A welding arm's cast upper arm has two hand holes through which leads are laid and renewed. This part covers both. The datum is the middle of its recess.

1. The recess is 299 x 129 mm, 2 mm deep, with corners of 5.5 mm radius.
2. The hand holes are 100 x 96 mm, centred 85 mm to either side along the length.
3. Six M4 threads lie at 0 and ±141 mm along the length, ±56 mm across.
4. The outside should stay smooth, so that the torch hose doesn't catch.
5. Spatter lands on it; it carries no load.
6. It comes off only for service. 25 are needed a year.

Nothing loads this cover, so sheet is enough, and the recess sets its thickness: 2 mm brings it flush with the arm. Aluminium sheet, laser cut with its holes, needs no tooling at this number.

The outline is 296 x 126 mm with 4 mm corners. That leaves an even 1.5 mm gap all round, enough for paint on both parts and for a blade to lift the cover out. It overlaps each hand hole by at least 13 mm.

The six holes are 4.5 mm for M4, and the 0.5 mm of play allows for the casting's threads. Their centres are 7 mm from the edges. The screws' heads are all that stands out of the flush face: a countersunk M4 head is about 2.5 mm deep, too deep for 2 mm sheet. So the screws must be M4 x 8 button heads, ISO 7380, which stand 2.2 mm proud and are domed; cap heads would stand 4 mm proud with steep sides, and could catch the hose. A 0.5 mm chamfer round the outer edge takes off the sharp corner that a hose or a hand would meet.

The model, in build123d:

```python
"""Arm cover. Over the two hand holes, through which the wrist's leads are laid, clamped and renewed."""

from collections import namedtuple
from types import SimpleNamespace as Sizes
from build123d import *

Bolts = namedtuple("Bolts", "size points")
CLEAR = {3: 3.4, 4: 4.5, 5: 5.5, 6: 6.6, 8: 9, 10: 11, 12: 13.5, 16: 18}
SINK = {3: 6.5, 4: 8, 5: 10, 6: 11, 8: 15, 10: 18}
LEAD_IN = 0.5


def grid(size, xs, ys):
    return Bolts(size, tuple((x, y) for x in xs for y in ys))


ARM_COVER = Sizes(l=296, w=126, t=2, at=290, corner=4, gap=1.5, wall=7, rim=13, window=(100, 96, 25), windows=((-85, 0), (85, 0)),
                  bolts=grid(4, (-141, 0, 141), (-56, 56)))
HERE = Location()


def rounds(points, d, start, end, at=HERE, mode=Mode.ADD):
    with Locations(*[at * Pos(x, y, (start + end) / 2) for x, y in points]):
        Cylinder(d / 2, abs(end - start), mode=mode)


def holes(points, d, start, end, at=HERE):
    rounds(points, d, start, end, at, Mode.SUBTRACT)


def clearance(bolts, start, end, at=HERE, seat=None):
    """Clearance holes from start to end; counterbored from start down to seat."""
    holes(bolts.points, CLEAR[bolts.size], start, end, at)
    if seat is not None:
        holes(bolts.points, SINK[bolts.size], start, seat, at)


c = ARM_COVER
with BuildPart() as cover:
    with BuildSketch():
        RectangleRounded(c.l, c.w, c.corner)
    extrude(amount=c.t)
    chamfer(cover.edges().group_by(Axis.Z)[-1], LEAD_IN)
    clearance(c.bolts, 0, c.t)

result = cover.part
```
